Square tubes slide in one another to set the height and width of a field machine, and rattle unless the gap at each mouth is filled. This part fills it on one wall; two face each other.
- Outer tube: 44 mm bore, inside corner radius 2. Inner tube: 40 mm outside, corner radius 4.
- M12 bolts pass through both tubes and through the part, at two places 50 mm apart along the tube. At some mouths only one of the two is used.
- Bolting up can close about 1 mm of total gap.
- Welded frames put the mouths, 930 mm apart, up to 3 mm out of place, so the filling must be shared unevenly between the two walls when needed.
- The inner tube is pushed in past the part at every resetting, wet and gritty.
- 2,400 a year.

The tubes leave 44 − 40 = 4 mm. Two pieces 1.5 mm thick take 3 mm, and the bolts draw up the last 1 mm. Where a frame is out, other thicknesses of the same outline are paired, always 3 mm together, which moves the inner tube sideways without changing the fit.

Stainless 304 sheet suits a face that is scraped at each resetting, where paint would not last. The blank is laser-cut, 80 × 30 mm. At 30 mm it stays on the 32 mm flat of the inner tube, clear of the corner radii. The length takes both bolt places, with 14 mm holes that leave some room for placing it.

Both ends are ground to a 20° bevel down to a 0.3 mm edge, so the inner tube rides up instead of catching and peeling the piece off. With both ends alike, either one can face the mouth.

The model, in CadQuery:

```python
"""Shim."""

import math
import cadquery as cq

SHIM, SHIM_HOLE, SHIM_LAND, SHIM_BEVEL = (80, 30, 1.5), 14, 0.3, 20
HOLE_PITCH = 50


def make_shim():
    """Glued inside both drilled walls at each mouth of posts and sleeves; its bevels lead the inner tube in, and the bolts draw up the last 0.5 a side, 1 in all.

    The frames are tried together first. Each pair is then picked from 0 to 3 thick, 3 together, and so makes up for 3 of error in the 930 between two mouths.
    """
    length, width, thickness = SHIM
    end, bevel = length / 2, (thickness - SHIM_LAND) / math.tan(math.radians(SHIM_BEVEL))
    shim = (
        cq.Workplane("XZ")
        .polyline([(-end, 0), (end, 0), (end, SHIM_LAND), (end - bevel, thickness), (bevel - end, thickness), (-end, SHIM_LAND)])
        .close()
        .extrude(width / 2, both=True)
    )
    holes = (
        cq.Workplane("XY")
        .rarray(HOLE_PITCH, 1, 2, 1)
        .circle(SHIM_HOLE / 2)
        .extrude(thickness)
    )
    return shim.cut(holes)


result = make_shim()
```
